Each corner of a window cleaning robot has a sprung foot that feels for the edge of the glass. This part guides the foot and carries it on the chassis. Heights are from the glass, on the foot's axis.

- Chassis: underside at 14 mm, with a 10.2 mm bore up through a collar that ends at 21 mm. The bore's mouth has a lead-in of 0.5 mm at 45 degrees.
- Foot: a 16 mm dome whose skirt ends at 11 mm, and a stem about 3.3 mm thick where it is guided. It moves 3 mm down and 1 mm up, and this part stops it both ways.
- A 6 mm flag on the stem has its underside at 21 mm.
- A spring, 6 mm outside, pushes the foot down with 0.9 N from a seat at 12 mm.
- The wiping plate round it is cut to R12.7; a sensor hangs down to 25.5 mm.
- Running corner first into a window frame can put 66 N sideways on it.
- Must fit by hand, without tools.
- Wet surroundings; 200,000 a year.

To fit without tools, the sleeve snaps into the collar. Two catches, 1 mm thick and 7.2 mm long, bend 0.35 mm on the way in, a strain of about 1.5 x 1.05 x 0.35 / 7.2² = 1.1 %, which ABS takes. Their barbs sit 0.2 mm above the collar so that they latch at every tolerance; the price is that the sleeve can hang 0.2 mm low.

The knock from a window frame goes into the bore through a ring 2.5 mm high, with 0.05 mm of play. The ring is cut away beside the catches, so a push in their direction bears on only about 4.3 x 2 mm: 66 / 8.6 = 7.7 MPa, which ABS takes.

The body is 22 mm across, 1.7 mm clear of the wiping plate. Its web at 12 mm seats the spring and stops the skirt after 1 mm. A guide tube ends at 18 mm, where it stops the flag after 3 mm.

It is injection moulded without slides: the core reaches through two windows in the web to form the barbs, and the catches taper 3 degrees a side where the mould shuts.

CAD program (CadQuery, mm):

```python
"""Corner sleeve."""

import math
import cadquery as cq

DRAFT = 0.6  # on ribs, bosses and inner walls
SHUT_OFF = 3  # on edges along which the two halves of a mould shut on each other
DECK_Z = 14
SLEEVE_D = 22
SLEEVE_Z = 6
FOOT_D = 16
STEM_D = 3.5
SLEEVE_WEB = 12
TUBE_TOP = 18
COLLAR_BORE = 10.2
COLLAR_TOP = 21


def cone(d0, d1, z0, z1):
    return cq.Workplane("XZ").polyline([(0, z0), (d0 / 2, z0), (d1 / 2, z1), (0, z1)]).close().revolve(360, (0, 0), (0, 1))


def peg(d, root, tip):
    """A drafted boss or pocket, d across at its tip."""
    return cone(d + 2 * abs(tip - root) * math.tan(math.radians(DRAFT)), d, root, tip)


HOOK_W, HOOK_T, HOOK_R, BARB = 3.4, 1, COLLAR_BORE / 2 - 0.3, 0.65  # the sleeve's two catches; they bend 0.35
HOOK_ROOM = 0.2  # between the barbs and the collar's top, so that every sleeve latches
BARB_Z = COLLAR_TOP + HOOK_ROOM


def hook_wedge():
    """The width of the catches and of their windows, HOOK_W at the root. It narrows upward, since the mould's halves shut on its sides."""
    half = lambda z: HOOK_W / 2 - (z - DECK_Z) * math.tan(math.radians(SHUT_OFF))
    low, high = SLEEVE_Z, BARB_Z + 3
    return (
        cq.Workplane("YZ")
        .polyline([(-half(low), low), (half(low), low), (half(high), high), (-half(high), high)])
        .close()
        .extrude(COLLAR_BORE, both=True)
    )


def hook_windows(top):
    """The openings through which the mould forms the backs of the catches and the undersides of their barbs."""
    foot, inner, outer = SLEEVE_WEB - 1, HOOK_R - 0.05, HOOK_R + BARB + 0.45
    lean = lambda degrees: (top - foot) * math.tan(math.radians(degrees))
    return (
        cq.Workplane("XZ")
        .polyline([(inner, foot), (outer + lean(SHUT_OFF), foot), (outer, top), (inner + lean(DRAFT), top)])
        .close()
        .extrude(HOOK_W, both=True)
        .intersect(hook_wedge())
        .mirror("YZ", union=True)
    )


# pilot in the chassis' collar
pilot = (
    cq.Workplane("XY", origin=(0, 0, DECK_Z))
    .circle(COLLAR_BORE / 2 - 0.05)
    .circle(COLLAR_BORE / 2 - 1.3)
    .extrude(2.5)
    .cut(cq.Workplane("XY", origin=(0, 0, DECK_Z)).rect(COLLAR_BORE, HOOK_W + 2.4).extrude(2.5))
)

# the barb is round, like the bore that it passes
barb_round = cq.Workplane("XY", origin=(0, 0, DECK_Z)).circle(HOOK_R + BARB).extrude(BARB_Z + 3 - DECK_Z)
hooks = (
    cq.Workplane("XZ")
    .polyline([
        (HOOK_R - HOOK_T - 0.07, DECK_Z), (HOOK_R + 0.2, DECK_Z), (HOOK_R + 0.2, BARB_Z),
        (HOOK_R + BARB + 0.1, BARB_Z), (HOOK_R + BARB + 0.1, BARB_Z + 0.3),
        (HOOK_R - 0.4, BARB_Z + 2.2), (HOOK_R - HOOK_T, BARB_Z + 2.2),
    ])
    .close()
    .extrude(HOOK_W, both=True)
    .intersect(hook_wedge())
    .intersect(barb_round)
    .mirror("YZ", union=True)
)

sleeve = (
    peg(SLEEVE_D - 0.2, DECK_Z - 0.8, SLEEVE_Z)
    .faces("<Z").edges().fillet(0.6)
    .union(cone(SLEEVE_D - 0.05, SLEEVE_D - 1.6, DECK_Z - 0.8, DECK_Z))
    .cut(peg(FOOT_D + 0.4, SLEEVE_Z, SLEEVE_WEB))
    .union(peg(STEM_D + 1.9, DECK_Z, TUBE_TOP))  # guide of the stem
    .cut(peg(STEM_D + 0.05, SLEEVE_WEB, TUBE_TOP))
    .cut(cone(STEM_D + 0.7, STEM_D + 0.1, SLEEVE_WEB, SLEEVE_WEB + 0.3))
    .union(pilot)
    .union(hooks)
    .cut(hook_windows(BARB_Z))
)

result = sleeve
```
